Liquid metal has to stay where it was printed. On the back of a left hand lies a soft silicone coat, 1.0 mm thick, with leads of gallium-indium on top, each 0.4 mm wide and 0.3 mm high. Design what seals them in.

Measured from the wrist's middle along a line that dips 15° toward the fingers, the coat runs from 44 mm behind to 47.5 mm ahead, where it continues into the fingers; it also continues into the thumb. The seal must do the same without a joint. The cross-section through the wrist's middle meets the coat at about 7 mm behind on this line. A flat cable lies flush in the coat's rear end and stops at 13.5 mm behind on the same line, so only 6 to 7 mm short of that cross-section. The leads meet its contacts over the last 2.9 mm, and that is where bending at the wrist does most harm. A cloth patch that doesn't stretch is glued under the coat there; it reaches about 2 mm past the cable's end and takes the wrist's pull.

The seal stretches with the skin and is wiped clean of sweat. The metal melts near 16 °C. We need ten a year.

The seal has to stretch exactly as the coat below does, so it is the same soft grade of silicone, unpigmented, cured directly onto that coat. It is cast under a closed cavity in one pour with the finger and thumb parts. The assembly is chilled first, because solid metal isn't washed out of place by the incoming silicone.

The general thickness is 0.8 mm. Over a lead 0.3 mm high, that leaves 0.5 mm. The underside has a channel for every lead, so silicone closes round the metal on both sides.

Over the cable's end, 0.7 mm more is added, which gives 1.2 mm above the metal at the contacts. This extra thickness fades out between 11 and 4 mm behind on the brief's line, which is across the wrist's middle, so the seal adds no step of its own. Stiffness still changes suddenly where the cable ends, and again at the patch's edge about 2 mm ahead. It is the patch, not this soft silicone, that keeps the wrist's pull off the contacts.

The model, in CadQuery:

```python
"""Sensor cover, hand. A zone of the unpigmented coat, which is cast over the base, the traces and the cable's end.
Origin: the wrist's middle. u runs toward the fingers and dips by 15 degrees; the plan is rolled 35 degrees toward the thumb,
so that it looks down on the layer."""

import math
import cadquery as cq

BASE_T, COVER_T = 1.0, 0.8
TRACE_W, TRACE_H, PITCH = 0.4, 0.3, 0.75
WAYS = 18
CABLE_PITCH = 1.0
TAIL_U, CONTACT_U, CABLE_V = -44, (-17, -13.5), 7.7  # the cable's last 30 mm are primed, and cast in flush with the base
POTTING_T, POTTING_U = 0.7, (-11, -4)
LAP_U = -16.4
FAR_EDGE = [((-12, 20.5), 60), ((17, 25.5), 60), ((33, 26.5), 40)]  # of the hand panel: corners and their radii
WRIST_CORNER, TAIL_CORNER = (-3.6, -10), ((TAIL_U, -7.6), 1)  # of its near edge
FAN_U, BUS = -10, [(17, 16.5), (34.5, 18.2), (36.5, 7)]  # middle line of the first twelve leads
THUMB_BUS_U = 0.6  # where the last four turn toward the thumb
CABLE_PLAN = [  # the flat cable's far edge in the plan, as it lies on the wrist
    (-61.1, 13.4), (-57.1, 13.9), (-55, 14.3), (-52, 15.3), (-49.7, 15.8), (-47.3, 16), (-43.7, 15.8), (-36.8, 14.9), (-30.7, 14.8), (CONTACT_U[1], 16.1),
]
ROOT_ANCHOR_U = 35
ROOT_TAP_U = ROOT_ANCHOR_U - 2  # the middle chain's return parts from its last tap here, where the coat is fastened down and doesn't stretch
WAY_STEP = CABLE_PITCH * math.cos(math.radians(27))  # the cable slopes across the wrist
STRIPS = {"middle": [(44, 23), (64, 28)], "index": [(44, 3), (66, 8.7)]}  # the fingers' roots
HALF = {"middle": 6, "index": 5.8, "strut": 2.7}
STRIP_EDGES = {"middle": 63, "index": 52}  # u where a strip's outer edge begins
STRUTS, STRUT_FEET = ([(13.5, -11.5), (32.5, -31.3)], [(40.5, -9.5), (58.5, -35.3)]), (-30.7, -32.4, -36.6, -38)  # v where their sides end
CROTCH_EDGE, HEEL = [((42.5, -6.5), 2.5), ((46.2, -13), 10)], ((7.4, -25.5), (-1.8, -35))
FOOT_R, WINDOW_R, WRIST_R, HEEL_R = (0.7, 3, 0.8, 5), (1.5, 4), 2.5, 1.5  # the inside corners
TAIL_V, THUMB_BUS = 18.5, [(2.2, -24)]
LANES_U = 41
ROOT_U, WEB_V = 47.5, -12  # where the hand's zone ends
DRAPE = [  # u, v, height of the base's underside
    (-63.4, -2.1, 21.4), (-63.1, 5.1, 15.2), (-62.9, 12.4, 8.9), (-60.5, -1.6, 22.1), (-60.2, 5.6, 15.9), (-60, 12.8, 9.7), (-57.6, -1.1, 22.8),
    (-57.4, 6.1, 16.5), (-57.1, 13.3, 10.3), (-54.3, -0.4, 23.8), (-54.1, 6.9, 17.7), (-53.9, 14.2, 11.6), (-50.1, 0.5, 25.1), (-50.1, 8.2, 19.5),
    (-50, 15.8, 13.8), (-45.1, 6.5, 21.5), (-45.1, 16.3, 14.6), (-44.8, -3.9, 27.6), (-38.7, 6.2, 21), (-38.7, 15.9, 14), (-38.1, -4.9, 26.1),
    (-32.5, 9.5, 18.8), (-32.5, 16.8, 13.6), (-32.3, 2.2, 23.2), (-31.6, -6, 25.4), (-26.6, 10.3, 19.9), (-26.6, 17.6, 14.7), (-26.4, 2.9, 24.1),
    (-25.6, -5.5, 26.2), (-14.6, -5.1, 28.6), (-14.6, 3.4, 27.2), (-14, 11.1, 23.4), (-13, 19.4, 17.9), (0, -34, 14.6), (1, -22, 25.2),
    (3, -9, 32.1), (4, 6, 32.2), (4, 22, 22.5), (11, -4, 37.3), (13, -35, 16), (13, -27, 22.8), (15, -31.4, 20.5),
    (18, -17, 34.6), (18, -7, 40.1), (19, 8, 38.4), (19, 24, 26), (25, -24, 32.2), (26, -38, 20.9), (26, -30, 27.4),
    (29, -3, 46.1), (29, 4, 44.7), (29, 15, 38.2), (29, 22, 31.7), (30, -35.3, 25.4), (33, -8, 46.6), (37, -3, 49.2),
    (37, 4, 47.8), (37, 15, 41.4), (37, 22, 35.1), (39, -41, 25.6), (39, -33, 31.2), (44, -9, 49.4), (45, -38.7, 28.7),
    (45, 2.5, 49.3), (45, 22, 37.6), (46, 13, 43.8), (47, 29, 33.3), (50, -22, 42.6), (52, -44, 25.8), (52, -36, 31.3),
    (55, -1, 52.5), (55, 9, 47.7), (59.5, -45.5, 27), (60.9, -38.5, 30.6), (63, 23, 40.6), (63, 28, 37.5), (63, 33, 34.6),
    (65, 3, 51.4), (65, 8.5, 48.5), (65, 14, 45.8), (66.4, -46.7, 26.6), (67.8, -39.7, 30.2), (78, 2, 51.4), (78, 13, 45.5),
    (78, 23, 40.1), (78, 33, 34.4), (82, -51, 21.5), (82, -43, 27.7), (88.4, 0.4, 52.4), (88.8, 30, 35.3), (88.9, 23.3, 39.8),
    (89.4, 6.8, 47.8), (90.1, -50.3, 19.3), (92, -44.3, 24.2), (95.3, -0.5, 52.9), (95.8, 30, 35.1), (95.9, 23.4, 39.6), (96.4, 5.9, 48.2),
    (96.7, -50.2, 16.7), (98.5, -44.2, 21.6), (107, -6, 53.2), (107, 5, 46.7), (113, 21, 36.7), (113, 31, 30.4), (116.9, -6.3, 48),
    (117.2, 0.3, 43.5), (122.8, -8.6, 45), (123, 26.2, 26.1), (123.1, -2, 40.5), (124, 19.6, 30.5), (128.2, 24.2, 21.9), (129.2, 17.6, 26.3),
]


def beside(line, offset):
    """A polyline moved to its left."""
    points = [cq.Vector(p) for p in line]
    ways = [(b - a).normalized() for a, b in zip(points, points[1:])]
    lefts = [cq.Vector(-d.y, d.x) for d in ways]
    return [p + (m + n) * (offset / (1 + m.dot(n))) for p, m, n in zip(points, [lefts[0], *lefts], [*lefts, lefts[-1]])]


def lane(line, offset, start, end):
    """The stretch from u = start to u = end, either way, of a line beside a strip's middle."""
    points = beside(line, offset)

    def at(u):
        k = sum(p.x < u for p in points[1:-1])
        a, b = points[k], points[k + 1]
        return a + (b - a) * ((u - a.x) / (b.x - a.x))

    low, high = sorted((start, end))
    return [at(low), *(p for p in points[1:-1] if low + PITCH < p.x < high - PITCH), at(high)][::1 if start < end else -1]


def crossing(a, b, c, d):
    """Where the line from a to b meets the line from c to d."""
    return a + (b - a) * ((c - a).cross(d - c).z / (b - a).cross(d - c).z)


def rounded(corners):
    """A prism through corners (point, radius); a radius shrinks where its sides are short."""
    points, arcs = [cq.Vector(p) for p, _ in corners], []
    for k, (_, radius) in enumerate(corners):
        come, go = points[k] - points[k - 1], points[(k + 1) % len(points)] - points[k]
        cut = min(radius * math.tan(come.getAngle(go) / 2), 0.45 * come.Length, 0.45 * go.Length)
        arcs.append((points[k] - come.normalized() * cut, points[k] + go.normalized() * cut))
    outline = cq.Workplane("XY", origin=(0, 0, -25)).moveTo(arcs[-1][1].x, arcs[-1][1].y)
    for start, end in arcs:
        outline = outline.lineTo(start.x, start.y).tangentArcPoint((end.x, end.y), relative=False)
    return outline.close().extrude(100)


def hand_panel():
    """Hand panel with its tail and the roots of the fingers and of the three struts."""
    def edge(digit, hand):
        u = STRIP_EDGES[digit]
        return lane(STRIPS[digit], hand * HALF[digit], u, u)[0]

    def side(strut, hand, v):
        return crossing(*beside(STRUTS[strut], hand * HALF["strut"]), cq.Vector(0, v), cq.Vector(1, v))

    sides = [(0, -1), (0, 1), (1, -1), (1, 1)]
    feet = [(side(strut, hand, v), radius) for (strut, hand), v, radius in zip(sides, STRUT_FEET, FOOT_R)]
    rim = [((TAIL_U, TAIL_V), 1), *FAR_EDGE, (edge("middle", 1), 1), (edge("index", -1), 1),
           *CROTCH_EDGE, feet[3], (HEEL[1], 1.5), (WRIST_CORNER, WRIST_R), TAIL_CORNER]
    triangle = [((5.6, -9.6), 1.5), (side(0, -1, -10), 3), feet[0], (HEEL[0], HEEL_R)]
    window = [*zip((side(0, 1, -9), side(1, -1, -8)), WINDOW_R), feet[2], feet[1]]
    zone = cq.Workplane("XY", origin=(-70, WEB_V, -25)).box(ROOT_U + 70, 40 - WEB_V, 100, centered=False)
    return rounded(rim).cut(rounded(triangle)).cut(rounded(window)).intersect(zone)


def track(digit, k, start, end):
    """Lane k of a strip, counted from its far edge: the middle finger has nine, the others eight."""
    return lane(STRIPS[digit], ((4 if digit == "middle" else 3.5) - k) * PITCH, start, end)


def drape_weights():
    """Weights of the smoothest sheet through DRAPE."""
    rows = [[*(math.dist(p[:2], q[:2]) ** 3 for q in DRAPE), 1, *p] for p in DRAPE]
    rows += [[*((1, *p)[k] for p in DRAPE), 0, 0, 0, 0] for k in range(3)]
    for k in range(len(rows)):
        rows[k:] = sorted(rows[k:], key=lambda row: -abs(row[k]))
        pivot = [a / rows[k][k] for a in rows[k]]
        rows = [pivot if i == k else [a - row[k] * b for a, b in zip(row, pivot)] for i, row in enumerate(rows)]
    return [row[-1] for row in rows]


WEIGHTS = drape_weights()


def draped(u, v):
    """The tangent plane of the layer's underside at a point of its plan."""
    *weights, level, rise_u, rise_v = WEIGHTS
    height = level + rise_u * u + rise_v * v
    for weight, (a, b, _) in zip(weights, DRAPE):
        r = math.hypot(u - a, v - b)
        height, rise_u, rise_v = height + weight * r ** 3, rise_u + 3 * weight * r * (u - a), rise_v + 3 * weight * r * (v - b)
    return cq.Plane(origin=(u, v, height), xDir=(1, 0, rise_u), normal=(-rise_u, -rise_v, 1))


def conductor(way, u):
    """Where a bare conductor lies in the plan. The cable's pitch runs along the curved top of the base; way 0 is its far edge."""
    if not way:
        return lane(CABLE_PLAN, 0, u, u)[0]
    v = conductor(way - 1, u).y
    under = cq.Vector(u, v - WAY_STEP / 2) - draped(u, v).zDir * BASE_T
    up = draped(under.x, under.y).zDir
    return cq.Vector(u, v - CABLE_PITCH * up.z / math.hypot(up.y, up.z))


def bus(way):
    """A lead along its conductor and off the cable's end, then across the back of the hand, or down the strut nearest the wrist."""
    middle = 16.5 if way > 14 else 6.5
    v = CABLE_V + ((WAYS + 1) / 2 - middle) * WAY_STEP
    _, *onward = beside([(LAP_U, v), (FAN_U, v), *([(THUMB_BUS_U, v), *THUMB_BUS] if way > 14 else BUS)], (middle - way) * WAY_STEP)
    return [conductor(way, LAP_U), conductor(way, CONTACT_U[1] + PITCH), *onward]


def lead(way, digit, k, end=ROOT_U + PITCH):
    """A lead from its contact into lane k of a strip, and along it to u = end. It turns where its own line meets that lane,
    so the corners are staggered and neighbours stay a pitch apart. The middle finger's leads leave before the bus bends to the index."""
    *points, last = bus(way)[:-1] if digit == "middle" else bus(way)
    first = STRIPS[digit][0][0]
    start = crossing(points[-1], last, *track(digit, k, first, first + 1)).x
    return points + track(digit, k, start, end)


def middle_chain():
    """The middle finger's leads, and the return that parts from its last tap."""
    home = [*track("middle", 4, ROOT_U + PITCH, ROOT_TAP_U), *lane(bus(6)[:-1], 0, ROOT_TAP_U, LAP_U)]
    return [*(lead(k + 1, "middle", k) for k in range(4)), lead(5, "middle", 4, ROOT_TAP_U), home]


def index_chain():
    """The index finger's leads, and the two ends of the outer strut's serpentine with their taps."""
    strut = beside(STRUTS[1], -1.5 * PITCH)
    level = [strut[0] + cq.Vector(u, 5.5) for u in (0, 1)]
    inner, outer = ([*bus(way)[:-1], crossing(*bus(way)[-2:], *level)] for way in (11, 12))
    return [*(lead(k + 7, "index", k) for k in range(3)), lead(10, "index", 3, LANES_U),
            [*track("index", 3, ROOT_U + PITCH, LANES_U), *beside(STRUTS[1], 1.5 * PITCH)],
            [*outer, *strut], [*inner, outer[-1]]]


def thumb_chain():
    """The lead into the middle strut with its tap, and the four leads that run down to the thumb."""
    strut = beside(STRUTS[0], 2 * PITCH)
    fork = strut[0] + cq.Vector(-3, 5)
    outer, inner = ([*lane(bus(way)[:-2], 0, LAP_U, end.x), end] for way, end in ((13, fork), (14, fork - cq.Vector(3, 0))))
    return [[*outer, *strut], [*inner, fork], *(bus(way) for way in range(15, WAYS + 1))]


def trace(run):
    """A prism over one line of metal."""
    outline = beside(run, TRACE_W / 2) + beside(run, -TRACE_W / 2)[::-1]
    return cq.Workplane("XY", origin=(0, 0, -25)).polyline([(p.x, p.y) for p in outline]).close().extrude(100)


def below(depth, potting=0.0):
    """All that lies under the layer's underside raised by depth, and on the tail by the potting too, round the hand."""
    def swell(u):
        t = min(max((u - POTTING_U[0]) / (POTTING_U[1] - POTTING_U[0]), 0), 1)
        return potting * (1 - t * t * (3 - 2 * t))

    grid = []
    for u in range(-70, 58, 3):
        planes = [draped(u, v) for v in range(-20, 41, 3)]
        grid.append([plane.origin + plane.zDir * (depth + swell(u)) for plane in planes])
    surface = cq.Face.makeSplineApprox(grid, tol=0.01, minDeg=3)
    return cq.Workplane(obj=cq.Solid.extrudeLinear(surface, cq.Vector(0, 0, -150)))


first, *others = [*middle_chain(), *index_chain(), *thumb_chain()]
channels = trace(first)
for run in others:
    channels = channels.union(trace(run))
channels = channels.intersect(below(BASE_T + TRACE_H))

cover = hand_panel().intersect(below(BASE_T + COVER_T, POTTING_T)).cut(below(BASE_T)).cut(channels)

result = cover
```
